Five push keys on a chiller's control panel are worked with wet hands, and no water may pass them to the circuit board behind. Design the keys as one piece.

The datum is the panel's outer face, at the middle of the key row. The panel is 2.5 mm thick and has five holes of 11.6 mm, 14 mm apart. A film 0.3 mm thick lies on it, with holes of 11.4 mm.

The board's face lies 10.5 mm behind the datum. Under each hole it carries a switch 5 mm high with a stroke of 0.25 mm.

Behind the panel there is room for 10 mm above the row's centre line, where the display begins, 9.5 mm below it, where the board ends, and 42 mm to either side, where screw posts stand.

Keys must return by themselves, and must not rest on their switches. Make 1,500 a year.

Five keys that spring back and keep water out call for one closed rubber skin. Silicone, pressed in a mould, gives keys, springs and seal together.

Behind the panel the pad is a shallow box, 74 × 18 mm. Its skirt stands on the board, 8 mm behind the panel's back. A skirt 8 mm high would be trapped between them, but not squeezed. That alone doesn't keep water out: a skirt moulded only 0.1 mm short leaves a gap of 0.1 mm, through which water that has come in round a key runs over the rim to the board. The skirt's rim, 1.5 mm wide, is therefore glued to the panel's back in a closed ring, with a thin coat of silicone adhesive that stays off the skin inside it. The skirt is 7.9 mm high, which leaves 0.1 mm for the adhesive. Tightness there is to be tested. The skin across the box is 0.6 mm thick. Round each key at least 2 mm of it is free to bend, and this web is the return spring.

Each key is 11 mm across, with 0.3 mm of play in the panel and 0.2 mm in the film. It stands 1 mm above the panel. A plunger under it ends 0.35 mm short of the switch, so no switch is held down at rest. With the switch's 0.25 mm the key travels 0.6 mm, and its top still ends 0.1 mm above the film.

CAD program (FreeCAD, mm):

```python
"""Keypad."""

import FreeCAD as App
import Part
from FreeCAD import Vector

WALL = 2.5
KEY_D = 11
KEY_PITCH = 14
KEY_DOWN = 31.5
KEY_H = 1
KEYS = [(k * KEY_PITCH, -KEY_DOWN) for k in range(-2, 3)]
KEYPAD, KEYPAD_SKIN, KEYPAD_SKIRT = (len(KEYS) * KEY_PITCH + 4, KEY_D + 7), 0.6, 1.5
TACT_H = 5
TACT_GAP = 0.35
CONTROL_BACK = 10.5
GLUE_T = 0.1  # silicone adhesive, in a closed ring between the skirt's rim and the panel's back


def hanging_box(length, width, height, top):
    """A box centred on the z axis that hangs down from top."""
    return Part.makeBox(length, width, height, Vector(-length / 2, -width / 2, top - height))


(w, h), skin, plunger = KEYPAD, KEYPAD_SKIN, TACT_H + TACT_GAP - CONTROL_BACK
rim = -WALL - GLUE_T
pad = hanging_box(w, h, CONTROL_BACK + rim, rim)  # a skirt that stands on the board
pad = pad.cut(hanging_box(w - 2 * KEYPAD_SKIRT, h - 2 * KEYPAD_SKIRT, CONTROL_BACK, rim - skin))
pad = pad.makeFillet(1.5, [e for e in pad.Edges if e.BoundBox.ZLength > 1])

root = rim - skin / 2
key = Part.makeCylinder(KEY_D / 2, KEY_H - root, Vector(0, 0, root))
key = key.makeFillet(0.5, [e for e in key.Edges if e.CenterOfMass.z > KEY_H - 0.01])
stem = Part.makeCone(1.8, 2, root - plunger, Vector(0, 0, plunger))

parts = []
for x, _ in KEYS:
    parts += [key.translated(Vector(x, 0, 0)), stem.translated(Vector(x, 0, 0))]

result = pad.multiFuse(parts).removeSplitter()
Part.show(result)
```
